Eight push switches on a mower's control board have to be worked through the cover above them, by one part that passes each finger press down and lets the key return. Heights are from the board's top: the switches are 4.3 mm high, the cover's underside is at 5.7, its top at 9.2, and a flexible film over the keys has its inner face at 9.8; a key moves 0.45 mm. The board is 108 x 46 mm, and from its centre the switches lie at x ±14 and ±42, in a front row 11 mm forward under 20 x 14 mm openings and a rear row 11 mm back under 18 mm round ones, while two 4.4 mm bosses come down through the space at x ±28, midway between the rows; 20,000 are needed a year.

One piece of pressed silicone replaces eight loose keys and their springs. It stands on the board on a 1.6 mm skirt, 108 x 42 mm, and fills the 5.7 mm up to the cover, so it needs no fixing of its own.

The top is a skin 0.8 mm thick. On it stand the plungers, 10 x 4 mm in front and 8 mm round behind, which end just under the film at 9.8 mm. They are much smaller than the openings, which leaves about 5 mm of free film round each one to bend. The skin has nothing under it as far as the skirt, so it gives way easily. Under each plunger a 3.5 mm pip stops 0.2 mm above its switch. The gap keeps the switch unloaded at rest, and leaves 0.25 mm of the stroke for the click. Two 5 mm holes pass the bosses.

The part in FreeCAD (millimetres):

```python
"""Key mat. Eight plungers that end under the film's pillows, on a skin with a pip over each switch.

Drawn in the mower's place: the centre of the board's top is at (0, -182, 208.8), up is +Z and the front is toward -Y."""

import FreeCAD as App
import Part
from FreeCAD import Vector
from math import radians, tan

DRAFT = 1
SIDES = (1, -1)
TINY = dict(pilot=1.7, clear=2.5, boss=4.4)  # for 2.2 thread-forming screws
TUB_WALL = 3.5
DECK_Z = 218
PANEL_BOARD = dict(at=(0, -182, 207.2), size=(108, 46), holes=[(28, 0)], screw=TINY)
BOARD_T = 1.6
KEYS = [(x, y) for y in (-193, -171) for x in (-42, -14, 14, 42)]
OBLONG_KEY, ROUND_KEY = (16, 10, 2), 14


def outline(points, blend):
    """The edges round the points. A blend rounds each corner over its length."""
    count = len(points)

    def beside(i, step):
        leg = points[(i + step) % count] - points[i]
        reach = min(blend, 0.45 * leg.Length)
        return points[i] + leg.normalize() * reach

    edges = []
    for i in range(count):
        curve = Part.BezierCurve()
        curve.setPoles([beside(i, -1), points[i], beside(i, 1)])
        edges.append(curve.toShape())
        edges.append(Part.LineSegment(beside(i, 1), beside((i + 1) % count, -1)).toShape())
    return edges


def facet(a, b):
    """The face ruled between two edges; a true plane between straight ones."""
    if isinstance(a.Curve, Part.BezierCurve):
        return Part.makeRuledSurface(a, b)
    a0, a1 = [v.Point for v in a.Vertexes]
    b0, b1 = [v.Point for v in b.Vertexes]
    return Part.Face(Part.makePolygon([a0, a1, b1, b0, a0]))


def block(x0, x1, y0, y1, z0, z1, draft, blend):
    """A box that narrows from z0 to z1."""
    d = (z1 - z0) * tan(radians(draft))
    near = outline([Vector(x0, y0, z0), Vector(x1, y0, z0), Vector(x1, y1, z0), Vector(x0, y1, z0)], blend)
    far = outline([Vector(x0 + d, y0 + d, z1), Vector(x1 - d, y0 + d, z1),
                   Vector(x1 - d, y1 - d, z1), Vector(x0 + d, y1 - d, z1)], blend)
    sides = [facet(a, b) for a, b in zip(near, far)]
    solid = Part.Solid(Part.Shell([Part.Face(Part.Wire(near)), *sides, Part.Face(Part.Wire(far))]))
    if solid.Volume < 0:
        solid.reverse()
    return solid


def peg(at, d, length, draft=0):
    """A round boss or core pin of diameter d at its start; with draft it widens as it goes."""
    if draft:
        return Part.makeCone(d / 2, d / 2 + length * tan(radians(draft)), length, Vector(*at))
    return Part.makeCylinder(d / 2, length, Vector(*at))


def rounded(x, y0, y1, radius, z, height):
    """A level plate with round corners, symmetric about the middle."""
    plate = Part.makeBox(2 * x, y1 - y0, height, Vector(-x, y0, z))
    upright = [e for e in plate.Edges if e.BoundBox.ZLength > height / 2]
    return plate.makeFillet(radius, upright)


def board_holes(board):
    x0, y0, z = board["at"]
    return [(x0 + side * x, y0 + y, z) for x, y in board["holes"] for side in SIDES]


def key_shape(x, y, z0, z1, wall=0, draft=DRAFT):
    """Oblong keys stand in the front row, round ones in the rear."""
    if y == KEYS[0][1]:
        half_x, half_y = (size / 2 - wall for size in OBLONG_KEY[:2])
        return block(x - half_x, x + half_x, y - half_y, y + half_y, z0, z1, draft, OBLONG_KEY[2])
    return peg((x, y, z0), ROUND_KEY - 2 * wall, z1 - z0, -draft)


PILLOW_H, PILLOW_RIM = 0.6, 3  # embossed over each key, higher than its stroke, so that the film bends with 2 to 4 N and isn't stretched
SWITCH_H = 4.3
KEY_GAP = 0.2

x, y, z = PANEL_BOARD["at"]
width, length = PANEL_BOARD["size"]
board, under = z + BOARD_T, DECK_Z - TUB_WALL

mat = rounded(width / 2, y - length / 2 + 2, y + length / 2 - 2, 4, board, under - board)
keys = [key_shape(kx, ky, under, DECK_Z + PILLOW_H, PILLOW_RIM) for kx, ky in KEYS]
mat = mat.cut(rounded(width / 2 - 1.6, y - length / 2 + 3.6, y + length / 2 - 3.6, 2.4, board, under - board - 0.8))
pips = [peg((kx, ky, board + SWITCH_H + KEY_GAP), 3.5, 1, DRAFT) for kx, ky in KEYS]
mat = mat.multiFuse(keys + pips)
for hx, hy, _ in board_holes(PANEL_BOARD):
    mat = mat.cut(peg((hx, hy, board), TINY["boss"] + 0.6, 8))

result = mat.removeSplitter()
Part.show(result)
```
